- Datum: the splay axis, which runs along Y. X points inboard, Y back, Z up.
- This piece joins two width-setting tubes to the right hip arm of a walking exoskeleton, and lets the leg's splay be set.
- Tubes: 20 mm outside, along X at Z ±24, arriving from inboard and ending at X 12.
- Hip arm: turns on a 12 mm pin held in the arm. Its opening is 30.1 mm wide in Y and reaches Z ±44. Its inboard face is at X 23, with flat lands round Z ±49.
- Splay: 3° with the leg outward, 4° inward, ended by solid contact. The setting must hold 245 N m without relying on friction.
- Scale bar: 20 wide, 3 thick, underside at Y 11.8, starting at X 11, with M4 screws at X 19 and 30, Z 0.
- Pelvic beam: the tubes slide in it. Its end, which reaches Z ±39, comes to X 40 at the narrowest setting.
- The tubes also carry 198 N m of bending, and 175 N m about X.
- 60 a year, used indoors.

The load passes from two tubes to one pin within a few centimetres, so this is a solid block of 7075, milled from plate. It is 30 mm deep, to run in the arm's 30.1 mm opening.

Each tube sits 27 mm deep in a 20.1 mm bore, is bonded, and is crossed by a 5 mm dowel at X 24. The pin's hole is reamed to 12.05 mm.

Two ears reach up and down to Z ±56 in front of the arm's face. Each holds an M8 jack screw at Z ±49; tightened against each other, they lock the angle. One takes 245 / 0.049 = 5.0 kN, or 210 MPa under its 5.5 mm point.

The ears also end the travel. The upper stands 3 mm from the arm and the lower 3.8 mm, which at Z 56 gives about 3° and 4°. Between them the body steps in to Z ±37 to swing inside the opening. A 3.2 mm recess takes the scale bar.

The model, in build123d:

```python
"""Right knuckle."""

from build123d import *

LEAD_IN, PRESS = 0.5, 0.02                     # widening of a bore's mouth, each side; the 5 mm dowels sit PRESS tight
CHEEK_IN = 23
SPLAY_PIN = 12
SPLAY_JACK = 49
EAR_Z = 56
EAR_FACES = (-26.8, -26)
BEAM_DEPTH = 30
TUBE_D = 20
TUBE_Z = 24
KNUCKLE_FACE = -39
TUBE_SEAT = -12
TUBE_PIN = -24
SCALE_RECESS = 3.2
SCALE_SCREWS = (-30, -19)
HANG = (Align.CENTER, Align.CENTER, Align.MAX)
CUT = Mode.SUBTRACT


def face(axis, at, out=1):
    """A plane square to an axis. Its two coordinates are the other two axes in order, whichever way (out) it looks."""
    def place(u, v):
        origin = {"x": (at, u, v), "y": (u, at, v), "z": (u, v, at)}[axis]
        return Plane(origin, x_dir=(0, 1, 0) if axis == "x" else (1, 0, 0), z_dir=[out * (axis == a) for a in "xyz"]).location
    return place


def holes(on, spots, d, depth):
    with Locations(*[on(*spot) for spot in spots]):
        Cylinder(d / 2, depth, align=HANG, mode=CUT)


def seats(on, spots, d, depth, mouth=None):
    """Bores with a lead-in."""
    mouth = mouth or d + 2 * LEAD_IN
    holes(on, spots, d, depth)
    with Locations(*[on(*spot) for spot in spots]):
        Cone(d / 2, mouth / 2, (mouth - d) / 2, align=HANG, mode=CUT)


def outline(points, r=0):
    """A polygon; a third number at a corner is its radius."""
    with BuildSketch(mode=Mode.PRIVATE) as sketch:
        Polygon(*[p[:2] for p in points], align=None)
        for x, y, *own in points:
            if radius := (own[0] if own else r):
                fillet(sketch.vertices().sort_by_distance((x, y, 0))[0], radius)
    return sketch.sketch


def box_outline(x0, x1, y0, y1, r=0):
    return outline([(x0, y0), (x1, y0), (x1, y1), (x0, y1)], r)


def prism(sketch, start, end, mode=Mode.ADD, axis="z"):
    """Extrudes a sketch, or a list of them, along an axis from start to end."""
    plane = {"x": Plane.YZ.offset(start), "y": Plane.XZ.offset(-start), "z": Plane.XY.offset(start)}[axis]
    faces = [plane * f for one in (sketch if isinstance(sketch, list) else [sketch]) for f in one.faces()]
    extrude(faces, end - start, dir=[axis == a for a in "xyz"], mode=mode)


def make_left_knuckle():
    """Joins the slide tubes to the hip arm: X outward, Y back, Z up."""
    half = BEAM_DEPTH / 2
    with BuildPart() as knuckle:
        lower, upper = ([(KNUCKLE_FACE, s * EAR_Z, 3), (ear, s * EAR_Z, 0.5), (ear, s * 37, 4.2), (-7, s * 37, 3), (-7, s * 18, 7), (14, s * 10, 8)] for s, ear in zip((-1, 1), EAR_FACES))
        prism(outline(lower + upper[::-1]), -half, half, axis="y")
        prism(box_outline(KNUCKLE_FACE - 6, -10, -10.1, 10.1, 4), half - SCALE_RECESS, half, CUT, "y")
        seats(face("x", KNUCKLE_FACE, -1), [(0, -TUBE_Z), (0, TUBE_Z)], TUBE_D + 0.1, TUBE_SEAT - KNUCKLE_FACE)
        back = face("y", half)
        seats(back, [(0, 0)], SPLAY_PIN + 0.05, BEAM_DEPTH)
        holes(face("x", KNUCKLE_FACE, -1), [(0, -SPLAY_JACK), (0, SPLAY_JACK)], 8, -CHEEK_IN - KNUCKLE_FACE)
        holes(back, [(TUBE_PIN, -TUBE_Z), (TUBE_PIN, TUBE_Z)], 5 - PRESS, BEAM_DEPTH)
        holes(face("y", half - SCALE_RECESS), [(x, 0) for x in SCALE_SCREWS], 4, 11)
    return knuckle.part


with BuildPart() as knuckle:
    add(make_left_knuckle())
    mirror(about=Plane.YZ, mode=Mode.REPLACE)

result = knuckle.part
```
